- Job: close the long sides of a heater's base, front and rear, and carry the deck on which the cabinet stands. 2,000 a year, two per heater.
- Datum: floor, left end, middle plane. The heater is 1510 mm long.
- Floor tray: side faces 217 mm from the middle, ends at 2 and 1508 mm. It offers a fixing at each end, 205 mm from the middle and 122 mm up.
- End covers: inner faces at 1 and 1509 mm, fixed at that same point and also at 345 mm up.
- Deck: underside at 381 mm. Deck and cabinet are held down 198 mm from the middle, at 22, 755, 1278, 1330 and 1470 mm from the left, on both sides.
- Front only: six 6 mm square guard rods, their corners rounded to 1 mm (7.7 mm across them), pass 12 mm below the deck's top, 203 mm from the middle, at 48.5, 441.5, 453.5, 846.5, 858.5 and 1251.5 mm.
- Load: about 500 N spread along the top. Visible, knocked by boots, wiped clean.

Front and rear differ only in where things fasten, so I make one part and turn it round for the rear. Its top flange carries both sets of pilots, nine in all, of which each side uses five. The six 8 mm rod holes are simply idle at the rear. One program and one stock item are worth a few spare holes that the deck hides.

It is 1 mm 430 stainless, brushed, laser-cut and folded: a face 281 mm high with 28 mm flanges along the top and at both ends. Standing on edge, the face is very stiff. 500 N spread over 1508 mm bends it to about 7 MPa.

At each end the lower hole is 4.8 mm, because that screw passes through into the thicker floor tray. The upper one is a 3.2 mm pilot, because there the end cover's screw has only this sheet to bite into.

The part in FreeCAD (millimetres):

```python
"""Skirt."""

import FreeCAD as App
import Part
from FreeCAD import Vector
import math

WIDTH, FACE = 1510, 220  # FACE: from the middle plane to front and back
BASE, DECK = 100, 382
BAY_L, BAY_R = 40, 1260  # the heating bay, between left wall and partition
BAY_MID = (BAY_L + BAY_R) / 2
T = 1
FLANGE = 28
CLEAR, PILOT = 4.8, 3.2  # holes for 4.2 tapping screws
GUARD_W, GUARD_PITCH, GUARD_Y = 393, 405, -203
ROD_HOLE = 8
SIDES = (-1, 1)
WALL_X = (BAY_L - 18, BAY_R + 18)

y, top = 2 * T - FACE, DECK - T
fixings = [*WALL_X, 1330, 1470]
fixings = [WIDTH / 2] + fixings + [WIDTH - x for x in fixings]  # one skirt serves front and back
rods = [BAY_MID + i * GUARD_PITCH + s * GUARD_W / 2 for i in (-1, 0, 1) for s in SIDES]


def profile(corners):
    """Face with square corners, each given as (point, bend radius)."""
    edges = []
    last = None
    first = None
    for i, (p, r) in enumerate(corners):
        u = (corners[i - 1][0] - p).normalize()
        v = (corners[(i + 1) % len(corners)][0] - p).normalize()
        start, end = p + u * r, p + v * r
        if last is None:
            first = start
        else:
            edges.append(Part.LineSegment(last, start).toShape())
        if r:
            middle = p + (u + v) * (r * (1 - math.sqrt(0.5)))
            edges.append(Part.Arc(start, middle, end).toShape())
        last = end
    edges.append(Part.LineSegment(last, first).toShape())
    return Part.Face(Part.Wire(edges))


# front with its two end flanges
ends = profile([
    (Vector(T, y + FLANGE, BASE), 0),
    (Vector(T, y, BASE), 2 * T),
    (Vector(WIDTH - T, y, BASE), 2 * T),
    (Vector(WIDTH - T, y + FLANGE, BASE), 0),
    (Vector(WIDTH - 2 * T, y + FLANGE, BASE), 0),
    (Vector(WIDTH - 2 * T, y + T, BASE), T),
    (Vector(2 * T, y + T, BASE), T),
    (Vector(2 * T, y + FLANGE, BASE), 0),
]).extrude(Vector(0, 0, top - 2 * T - BASE))

# front with its top flange
skirt = profile([
    (Vector(3 * T, y + FLANGE, top), 0),
    (Vector(3 * T, y, top), 2 * T),
    (Vector(3 * T, y, BASE), 0),
    (Vector(3 * T, y + T, BASE), 0),
    (Vector(3 * T, y + T, top - T), T),
    (Vector(3 * T, y + FLANGE, top - T), 0),
]).extrude(Vector(WIDTH - 6 * T, 0, 0))
skirt = skirt.fuse(ends).removeSplitter()

# cover screws, through both end flanges
holes = [
    Part.makeCylinder(d / 2, WIDTH, Vector(0, -205, z), Vector(1, 0, 0))
    for z, d in ((122, CLEAR), (345, PILOT))
]

# fixings and guard rods, through the top flange
holes += [Part.makeCylinder(PILOT / 2, 2 * T + T, Vector(x, -198, top - 2 * T)) for x in fixings]
holes += [Part.makeCylinder(ROD_HOLE / 2, 2 * T + T, Vector(x, GUARD_Y, top - 2 * T)) for x in rods]

result = skirt.cut(holes)
Part.show(result)
```
